Three small motors in a floor robot, two for its wheels and one for its side brush, each need the same first gear on a 2.0 mm shaft that has a flat 0.3 mm deep and 4.3 mm long. It meshes at 10.5 mm centres with a 28-tooth wheel and at 13.0 mm with a 38-tooth wheel, both of module 0.5, 20° pressure angle, profile shift −0.3 and 3.5 mm face, and it turns at up to 6,000 rpm with a peak of 16 mN m in grease; motor screw heads begin 5.7 mm from the shaft's centre. With three in each robot, 360,000 are needed a year.

The two centre distances settle the teeth: 2 × 10.5 / 0.5 − 28 = 14, and the second mesh gives 14 again. Fourteen teeth at 20° would be undercut, so I shift the profile by +0.3, which matches the wheels' −0.3 and keeps the centres standard.

At the peak, the tooth force is 16 mN m / 3.5 mm = 4.6 N. Over a 3.5 mm face that is about 8 MPa at the root, easy for acetal, which also runs quietly and slides well. At 360,000 a year it is injection moulded, with a pin gate on the end face, clear of the teeth.

The pinion is 4 mm long, so it covers the 3.5 mm wheels with some room for placing. Its D-shaped bore is 0.06 mm tight on the shaft: the flat carries the torque and the press holds it in place. About 2 mm of wall remains between bore and tooth root. The tips reach 4.15 mm and clear the screw heads.

CAD program (FreeCAD, mm):

```python
"""Motor pinion."""

import math
import FreeCAD as App
import Part
from FreeCAD import Vector

PINION = (0.5, 14, 0.3)
GEAR_FACE = 3.5
BACKLASH = 0.14
SHAFT_FLAT = 0.3


def polar(r, angle):
    return Vector(r * math.cos(math.radians(angle)), r * math.sin(math.radians(angle)), 0)


def line(start, end):
    return Part.LineSegment(start, end).toShape()


def spline(points):
    curve = Part.BSplineCurve()
    curve.interpolate(points)
    return curve.toShape()


def d_section(d, height, tight=0.0):
    """A motor's shaft at its flat, or the hole that is pressed on it."""
    shaft = Part.makeCylinder((d - tight) / 2, height)
    return shaft.common(Part.makeBox(d + d / 2 - SHAFT_FLAT, 2 * d, height, Vector(-d, -d, 0)))


def teeth(module, count, shift):
    """An involute spur gear at 20 degrees, with a tooth on +x."""
    pitch, angle = module * count / 2, math.radians(20)
    base, tip, root = pitch * math.cos(angle), pitch + module * (1 + shift), pitch - module * (1.25 - shift)
    involute = lambda r: math.tan(math.acos(base / r)) - math.acos(base / r)
    half = (math.pi / 2 + 2 * shift * math.tan(angle) - BACKLASH / 2) / count + involute(pitch)
    start = max(base, root)
    flank = [(r, math.degrees(half - involute(r))) for r in (start + (tip - start) * f for f in (0, 0.2, 0.55, 1))]
    edges = []
    for k in range(count):
        middle = 360 * k / count
        rising, falling = ([polar(r, middle + s * a) for r, a in flank] for s in (-1, 1))
        feet = [polar(root, middle - flank[0][1]), polar(root, middle + flank[0][1]), polar(root, middle + 360 / count - flank[0][1])]
        if root < base:
            edges.append(line(feet[0], rising[0]))
        edges += [spline(rising), line(rising[-1], falling[-1]), spline(falling[::-1])]
        if root < base:
            edges.append(line(falling[0], feet[1]))
        edges.append(line(feet[1], feet[2]))
    return Part.Face(Part.Wire(edges))


pinion = teeth(*PINION).extrude(Vector(0, 0, GEAR_FACE + 0.5))
result = pinion.cut(d_section(2.0, GEAR_FACE + 0.5, 0.06))
Part.show(result)
```
